On a car wash's spray arm a 35 x 4 mm stainless pipe hangs from the underside of a horizontal stainless barrel, 68 mm across, and the joint needs stiffening, because the jets bend it with 118 N·m each time the pump starts. Measured from the arm's spindle and down from the barrel's axis, the pipe's centre is 233 mm out; it runs straight to 72 mm down and then bends outward on a 90 mm centre-line radius, while the barrel ends 272 mm out. An upright switch, whose nut comes as near as 271 mm out, needs a 6 mm thick bracket carried between 50 and 57 mm down; all is wet, and 300 are needed a year.

The corner between barrel and pipe, on the outer side, is free, and a flat web there makes the joint deeper in the plane in which the jets bend it. It is laser-cut from 6 mm 304, the pipe's own material, welded to both and passivated.

One edge follows the pipe, straight at first and then round the inside of its bend, down to 112 mm below the barrel's axis. The top edge lies along the barrel's lowest line. The corner between them is cut off, so that the rib clears the weld round the pipe's root.

The outer edge is upright at 268 mm, 3 mm inside the switch's nut, and gives the switch's bracket a straight edge to be welded to. With the rib, the pull on the pipe's root weld falls from about 43 to 26 MPa.

The part in build123d (millimetres):

```python
"""Leg rib."""

import math
from build123d import *

PIPE_D = 35
PIPE_R = 90
RING_D = 68
LEG_ROOT_X = 233
LEG_KNEE_Z = -105
LEG_ANGLES = (40, 19)
RIB_T, RIB_X, RIB_BOTTOM = 6, 268, -112


def tan(degrees):
    return math.tan(math.radians(degrees))


def anticlockwise(points):
    turn = sum(p[0] * q[1] - q[0] * p[1] for p, q in zip(points, [*points[1:], points[0]]))
    return list(points if turn > 0 else reversed(points))


def outline(points, plane=Plane.XY):
    """A closed outline; a third number rounds that corner."""
    points = anticlockwise(points)
    with BuildSketch(plane) as sketch:
        Polygon(*[p[:2] for p in points], align=None)
        for x, y, radius in (p for p in points if len(p) == 3):
            fillet(sketch.vertices().sort_by_distance((x, y, 0))[0], radius)
    return sketch.sketch


inner, bend = LEG_ROOT_X + PIPE_D / 2, PIPE_R - PIPE_D / 2
knee = LEG_KNEE_Z + PIPE_R * tan(LEG_ANGLES[0] / 2)
with BuildPart() as rib:  # fills the corner between the barrel and the leg's knee, and takes the jets' moment off the root weld
    with BuildSketch():
        with Locations((inner + bend, knee)):
            Circle(bend)
            Rectangle(2 * bend, bend, align=(Align.CENTER, Align.MIN))
        add(outline([(inner - 1, RIB_BOTTOM), (RIB_X, RIB_BOTTOM), (RIB_X, -RING_D / 2), (inner + 4, -RING_D / 2), (inner - 1, -RING_D / 2 - 5)]), mode=Mode.INTERSECT)
    extrude(amount=RIB_T)

result = rib.part
```
